- Stands a 0.2 kg hand tool on a bench, so that it neither slides nor scratches when its lid is pressed.
- Five per tool, 100,000 a year.
- Four sit under a flat, painted aluminium floor and one under an ABS bin. These undersides are about 1.5 mm above the bench.
- The ABS face slopes by 1°.
- Each place offers a flat of at least 10 × 7 mm; one has a corner bevelled by 1.2 mm.
- Normal press: up to 10 N. Worst case: 100 N, taken by a single foot.
- Dry benches, dust and glass splinters.

Grip and a soft face call for rubber, and a plain block is enough. NBR is cut from 1.5 mm sheet, the height that the floor needs, and glued on. At 100,000 a year, one flat shape for all five places needs a single cutting die.

The block is 9 × 6 mm, which leaves half a millimetre round it on the smallest flat. Corners of 1 mm radius keep it inside the bevelled place. Its area is 53 mm², so 100 N on one foot gives 1.9 MPa. Rubber also takes up the slope under the bin: 1° over the 6 mm width is 0.1 mm.

The model, in FreeCAD:

```python
"""Foot."""

import FreeCAD as App
import Part
from FreeCAD import Vector

FLOOR = 1.5
FOOT = (9, 6, FLOOR, 1)


def block(length, width, height, r):
    box = Part.makeBox(length, width, height, Vector(-length / 2, -width / 2, 0))
    upright = [
        e
        for e in box.Edges
        if abs(e.Vertexes[0].Z - e.Vertexes[1].Z) > height / 2
    ]
    return box.makeFillet(r, upright)


result = block(*FOOT)
Part.show(result)
```
